We need a liner that keeps a robot's cable bundle off a spinning shaft. The bundle is about 19 mm thick and rises through the middle of the first joint, where it twists by ±170°.

Datum: the top face of the turntable, on the joint's axis, z up. The turntable has a 46 mm bore down to z = -10 and three M3 threads on a 54 mm circle, the first 15° from the x axis. Below it, from z = -11 to -74.5, runs a hollow shaft with a 36 mm bore, and then a pulley, 36.5 mm in bore at its narrowest, down to z = -92.5. Both turn at up to 4000 rpm. The liner turns with the turntable. On the top face, twelve screw heads of 8.5 mm stand on a 72 mm circle, with one in line with the x axis. Indoors, greased leads. 600 a year.

The leads must never touch the shaft or the pulley, so the tube runs to z = -96, 3.5 mm past the pulley. I turn it from acetal rod: leads slide on it, and a light touch of the shaft does no harm.

Outside it is 34 mm, which leaves 1 mm all round in the shaft. The 29 mm bore leaves a 2.5 mm wall and gives the 19 mm bundle 10 mm of freedom to twist. The mouths are chamfered, 2 mm above and 1 mm below, where the leads bend over them.

A 45.8 mm spigot, 5 mm long, centres the tube in the turntable with 0.1 mm a side. The flange is 62 mm across and 3 mm thick. The neighbouring screw heads begin at 63.5 mm, so it cannot grow much. Its three 3.4 mm holes follow the threads, midway between those heads.

CAD program (build123d, mm):

```python
"""J1 cable tube."""

import math
from collections import namedtuple
from build123d import *

LEAD_IN = 0.5  # chamfer at every seat and spigot
PITCH = {2.5: 0.45, 3: 0.5, 4: 0.7, 5: 0.8, 6: 1, 8: 1.25, 10: 1.5, 12: 1.75}
TAP_DRILL = {2.5: 2.05, 3: 2.5, 4: 3.3, 5: 4.2, 6: 5, 8: 6.8, 10: 8.5}
CLEAR = {2.5: 2.9, 3: 3.4, 4: 4.5, 5: 5.5, 6: 6.6, 8: 9, 10: 11}
DRILL_POINT = 140
Reducer = namedtuple("Reducer", "size ratio flange_d low high circle screw screws front_d front back_d back out_d out_z out_circle out_screw out_screws out_deep in_d in_z bore grams")
J1_GEAR = Reducer(32, 80, 147, 0, 11, 132, 5, 12, 115, 21, 115, -32.5, 97, 25, 72, 5, 12, 7.5, 54, -39.5, 36, 4360)
J2_BUFFER_TILT = 30
WRIST_PLUG_ANGLE = 56
WAY = {"+X": (1, 0, 0), "-X": (-1, 0, 0), "+Y": (0, 1, 0), "-Y": (0, -1, 0), "+Z": (0, 0, 1), "-Z": (0, 0, -1)}
WAY["front saddle"] = tuple(Vector(0, 0, 1).rotate(Axis.X, J2_BUFFER_TILT))
WAY["chin"] = tuple(Vector(0, -1, 0).rotate(Axis.X, WRIST_PLUG_ANGLE))


def frame(way, at=(0, 0, 0)):
    """A plane at a point that looks along way; its x is the piece's y on faces along X, else the piece's x."""
    x, z = Vector((0, 1, 0) if "X" in way else (1, 0, 0)), Vector(WAY[way])
    return Plane(at, x - z * x.dot(z), z)


def circle_of(way, at, d, count, start=0):
    """Points on a bolt circle."""
    return [tuple(frame(way, at).from_local_coords((d / 2 * math.cos(a), d / 2 * math.sin(a), 0))) for a in (math.radians(start + 360 * k / count) for k in range(count))]


def rounded(corners):
    """A closed outline through corners (x, y, z, radius)."""
    points, ends, edges = [Vector(c[:3]) for c in corners], [], []
    for k, p in enumerate(points):
        a, b, r = (points[k - 1] - p).normalized(), (points[(k + 1) % len(points)] - p).normalized(), corners[k][3]
        half = math.acos(a.dot(b)) / 2
        ends.append((p + a * r / math.tan(half), p + (a + b).normalized() * r * (1 / math.sin(half) - 1), p + b * r / math.tan(half)))
    for k, arc in enumerate(ends):
        if corners[k][3]:
            edges.append(Edge.make_three_point_arc(*arc))
        edges.append(Edge.make_line(arc[2], ends[(k + 1) % len(ends)][0]))
    return Wire(edges)


def peg(way, at, d, long, draft=0.0):
    """A round boss or core that runs from a point along way."""
    narrow = d / 2 - long * math.tan(math.radians(draft))
    return Solid.make_cone(d / 2, narrow, long, frame(way, at)) if draft else Solid.make_cylinder(d / 2, long, frame(way, at))


def turned(profile, plane=Plane.XY):
    """A solid of revolution about the plane's z, from (radius, z) corners."""
    return Solid.revolve(Face(Wire.make_polygon([plane.from_local_coords((r, 0, z)) for r, z in profile])), 360, Axis(plane.origin, plane.z_dir))


def window(way, at, wide, high, r, long):
    """A core of rounded rectangular section that runs from a point along way."""
    corners = [frame(way, at).from_local_coords((u * wide / 2, v * high / 2, 0)) for u, v in ((1, 1), (-1, 1), (-1, -1), (1, -1))]
    return Solid.extrude(Face(rounded([(*c, r) for c in corners])), Vector(WAY[way]) * long)


Facing = namedtuple("Facing", "name way at wide high deep")  # open all round
Pocket = namedtuple("Pocket", "name way at wide high r deep")
Bore = namedtuple("Bore", "name way at d deep cored fit", defaults=(0, False))  # cored: the hole that is there already; a fit has a lead-in
Groove = namedtuple("Groove", "name way at d wide deep")  # round, in a face
Recess = namedtuple("Recess", "name way at d wide bore")  # a groove in a bore; at lies in its upper flank
Slot = namedtuple("Slot", "name way at radius wide deep start end")  # an arc about at, between two angles
Holes = namedtuple("Holes", "name way at kind d deep through", defaults=(False,))  # at: points; kind: drill, sink (flat floor), ream or tap


def drilled_depth(holes):
    """How deep the drill's full diameter goes."""
    return holes.deep + (0 if holes.through else {"tap": 2 * PITCH.get(holes.d, 1), "ream": 1}.get(holes.kind, 0))


def slot_arcs(slot, wide):
    """The outline of a slot of that width, as four arcs through three points each."""
    def at(angle, out, along=0.0):
        return frame(slot.way, slot.at).from_local_coords(Vector(slot.radius + out, along).rotate(Axis.Z, angle))

    a, middle, b, r = slot.start, (slot.start + slot.end) / 2, slot.end, wide / 2
    return [(at(a, r), at(middle, r), at(b, r)), (at(b, r), at(b, 0, r), at(b, -r)), (at(b, -r), at(middle, -r), at(a, -r)), (at(a, -r), at(a, 0, -r), at(a, r))]


def cutters(feature):
    """What a feature takes away."""
    f, out = feature, Vector(WAY[feature.way])
    if isinstance(f, Facing):
        return [window(f.way, Vector(f.at) - out * f.deep, f.wide, f.high, 0, f.deep + 1)]
    if isinstance(f, Pocket):
        return [window(f.way, Vector(f.at) - out * f.deep, f.wide, f.high, f.r - 0.01, f.deep + 0.2)]
    if isinstance(f, Slot):
        return [Solid.extrude(Face(Wire([Edge.make_three_point_arc(*(p - out * f.deep for p in arc)) for arc in slot_arcs(f, f.wide)])), out * (f.deep + 0.1))]
    r = f.d / 2
    if isinstance(f, Recess):
        return [peg(f.way, Vector(f.at) - out * f.wide, f.d, f.wide)]
    if isinstance(f, Groove):
        return [turned([(r - f.wide / 2, -f.deep), (r + f.wide / 2, -f.deep), (r + f.wide / 2, 0.1), (r - f.wide / 2, 0.1)], frame(f.way, f.at))]
    if isinstance(f, Bore):
        mouth = [(r, -LEAD_IN), (r + LEAD_IN + 0.1, 0.1)] if f.fit else [(r, 0.1)]
        return [turned([(0, -f.deep), (r, -f.deep), *mouth, (0, 0.1)], frame(f.way, f.at))]
    if f.through or f.kind == "sink":
        profile = [(0, -f.deep - 0.5 * f.through), (r, -f.deep - 0.5 * f.through)]
    else:
        core = {"tap": TAP_DRILL.get(f.d, f.d) / 2, "ream": r - 0.1}.get(f.kind, r)
        profile = [(0, -drilled_depth(f) - core / math.tan(math.radians(DRILL_POINT / 2))), (core, -drilled_depth(f))] + [(core, -f.deep), (r, -f.deep)] * (core < r)
    return [turned([*profile, (r, 0.5), (0, 0.5)], frame(f.way, p)) for p in f.at]


def machine(features):
    """Cuts features into the part that is being built."""
    if features:
        add([cutter for feature in features for cutter in cutters(feature)], mode=Mode.SUBTRACT, clean=False)


def broken(corners):
    """A turned section from corners (radius, z), chamfered where a third number gives the size."""
    out = []
    for k, (r, z, *size) in enumerate(corners):
        here = Vector(r, z)
        out += [tuple(here + (Vector(*corners[n % len(corners)][:2]) - here).normalized() * size[0])[:2] for n in (k - 1, k + 1)] if size else [(r, z)]
    return out


def bolt_circle(name, z, d, count, thread, deep, start=0):
    """Clearance holes right through a disc whose upper face is at z."""
    return Holes(name, "+Z", circle_of("+Z", (0, 0, z), d, count, start), "drill", CLEAR[thread], deep, True)


C = LEAD_IN
TABLE_BORE = 46
TUBE_CIRCLE, TUBE_SCREWS = 54, 3
J1_TUBE_D, J1_TUBE_BORE, J1_TUBE_LONG, J1_TUBE_FLANGE = J1_GEAR.bore - 2, 29, 96, (62, 3)
J1_TUBE = broken([(J1_TUBE_BORE / 2, -J1_TUBE_LONG, 1), (J1_TUBE_D / 2, -J1_TUBE_LONG, C), (J1_TUBE_D / 2, -5), (TABLE_BORE / 2 - 0.1, -5, C), (TABLE_BORE / 2 - 0.1, 0),
                  (J1_TUBE_FLANGE[0] / 2, 0), (J1_TUBE_FLANGE[0] / 2, J1_TUBE_FLANGE[1], C), (J1_TUBE_BORE / 2, J1_TUBE_FLANGE[1], 2)])
J1_TUBE_CUTS = [bolt_circle("screws", J1_TUBE_FLANGE[1], TUBE_CIRCLE, TUBE_SCREWS, 3, J1_TUBE_FLANGE[1], 15)]
section = J1_TUBE
cuts = J1_TUBE_CUTS

with BuildPart() as piece:
    with BuildSketch(Plane.XZ):
        with BuildLine():
            Polyline(*section, close=True)
        make_face()
    revolve(axis=Axis.Z)
    machine(cuts)

result = piece.part
```
